This housing joins a robot's forearm tube to its fourth joint. Heights run along the joint's axis from the open mouth.

- The drive enters at the mouth: 70 across up to 29, then 56 across up to 57.5. Eight M3 screws and a 3 mm dowel, all on a 64 circle, hold it against a seat at 29. The dowel is opposite the tube.
- The tube's axis crosses at right angles at height 43. Its shoulder, 74 across, stops 62 from the joint's axis, and a 68 spigot goes 8.5 further in. Six radial M3 countersunk screws and, midway between two of them on the cap's side, a 3 mm dowel secure it, all 4.2 from the shoulder. A 1.5 mm band, 77 outside, covers them.
- A 60 circuit board lies at 87.5 and must be open to hand with the cap off. The cap is 77 across and ends at 103.

Wires pass from tube to drum. Peak torque is 36 N m. 100 a year.

Two round hollows that meet at right angles suit a casting: A356 in sand, round one core, with only the three ends and the holes machined. At 100 a year a die would not pay.

The drum is 77 across, with 3.5 walls behind the seat. The seat is a ledge 8 thick with a 58 bore, so the 56 motor passes and the M3 screws find ample thread. The branch is 75 across and opens into the drum behind the ledge, where the wires go through.

At the branch's mouth a rebate for the band leaves 3 of wall. The 36 N m peak bends it with about 4 MPa, allowing for the screw holes, so casting sets the walls and not strength. A notch there takes the tube's dowel.

The rim for the cap slants by 25°. On the tube's side it stands at 85.5, over the branch and its 3 mm blend, and on the other it falls to 50. The board lies above the rim all round.

The part in CadQuery (millimetres):

```python
"""First wrist housing."""

import math
import cadquery as cq

lead = 0.5  # lead-in chamfer of spigots, bores and seats
clearance = {2.5: 2.9, 3: 3.4, 4: 4.5, 5: 5.5, 6: 6.6, 8: 9}  # ISO 273, medium
sink_ratio = 2.24  # ISO 10642: head over thread
cap_slant = 25
band_t, head_sink = 1.5, 0.3
cast_r = 2.5  # inside corners of the castings
stack_pin = 3  # clocks motor can, bearing plate and gear in their housing
socket_bore, socket_deep, socket_at = 68, 8.5, 4.2
socket_screw, socket_count, socket_key = 3, 6, 3
d, h, top, blend, wall = 77, 43, 103, 3, 3.5
gear, gear_z, pcd, screw, count = 70, (0, 7, 23), 64, 3, 8
plate, flange, ledge = 2.5, 3.5, (58, 8)
wrist_1_branch = 62

branch = wrist_1_branch
branch_mouth = cq.Plane(origin=(branch, 0, h), xDir=(0, 0, 1), normal=(1, 0, 0))
rebate = d - 2 * band_t
notch_depth = socket_at + socket_key / 2 + lead

# The ledge in the housing that the gear's screws go into.
front = gear_z[2] + plate + flange
back = front + ledge[1]

# A drum and its branch, blended where they meet.
drum = cq.Workplane("XY").circle(d / 2).extrude(top).rotate((0, 0, 0), (0, 0, 1), 180)
housing = (
    drum.union(cq.Workplane(branch_mouth).circle(d / 2 - 1).extrude(-branch))
    .edges("%BSPLINE")
    .fillet(blend)
)

# The slanted plane between housing and cap: it clears the branch, and falls away on the other side.
slant = math.radians(cap_slant)
cap_seam = cq.Plane(
    origin=(0, 0, h + d / 2 + blend + 1 - d / 2 * math.tan(slant)),
    xDir=(math.cos(slant), 0, math.sin(slant)),
    normal=(-math.sin(slant), 0, math.cos(slant)),
)
housing = housing.cut(cq.Workplane(cap_seam).rect(4 * d, 4 * d).extrude(2 * top))

inside = d - 2 * wall
hollow = (
    cq.Workplane("XZ")
    .moveTo(0, 0)
    .lineTo(gear / 2 + lead, 0)
    .lineTo(gear / 2, lead)
    .lineTo(gear / 2, front)
    .lineTo(ledge[0] / 2, front)
    .lineTo(ledge[0] / 2, back)
    .lineTo(inside / 2 - cast_r, back)
    .tangentArcPoint((inside / 2, back + cast_r), relative=False)
    .lineTo(inside / 2, top)
    .lineTo(0, top)
    .close()
    .revolve(360, (0, 0), (0, 1))
)
housing = housing.cut(hollow)

# The hollow of the branch: it opens into the drum behind the ledge.
sill = back + cast_r + 0.5
branch_room = (
    cq.Workplane(branch_mouth)
    .circle(socket_bore / 2)
    .extrude(-branch)
    .cut(cq.Workplane("XY").circle(d / 2).extrude(sill))
    .cut(cq.Workplane("XY").rect(d / 2, d).extrude(sill))
)
housing = housing.cut(branch_room)

# The band's rebate, the screw holes and the notch of a socket.
band = cq.Workplane(branch_mouth).circle(d / 2 + 1).circle(rebate / 2).extrude(-socket_deep)
lead_in = cq.Solid.makeCone(
    socket_bore / 2 - lead,
    socket_bore / 2 + lead,
    2 * lead,
    cq.Vector(branch - 2 * lead, 0, h),
    cq.Vector(1, 0, 0),
)
housing = housing.cut(band).cut(cq.Workplane(obj=lead_in))

for k in range(socket_count):
    a = math.radians((180 + 360 * k) / socket_count)
    outward = cq.Vector(0, math.sin(a), math.cos(a))
    place = cq.Plane(
        origin=cq.Vector(branch - socket_at, 0, h) + outward * (rebate / 2),
        xDir=(1, 0, 0),
        normal=outward,
    )
    housing = (
        housing.copyWorkplane(cq.Workplane(place))
        .pushPoints([(0, 0)])
        .cskHole(clearance[socket_screw], sink_ratio * socket_screw + 2 * head_sink, 90, 7)
    )

notch = (
    cq.Workplane(branch_mouth)
    .center((socket_bore + d) / 4, 0)
    .rect((d - socket_bore) / 2 + 2, socket_key)
    .extrude(-notch_depth)
)
housing = housing.cut(notch)

gear_screws = (
    cq.Workplane("XY", origin=(0, 0, front))
    .polarArray(pcd / 2, 180 / count, 360, count)
    .circle(screw / 2)
    .extrude(back - front + cast_r)
)
stack_pin_hole = (
    cq.Workplane("XY", origin=(-pcd / 2, 0, front))
    .circle(stack_pin / 2)
    .extrude(back - front + cast_r)
)
housing = housing.cut(gear_screws).cut(stack_pin_hole)

result = housing
```
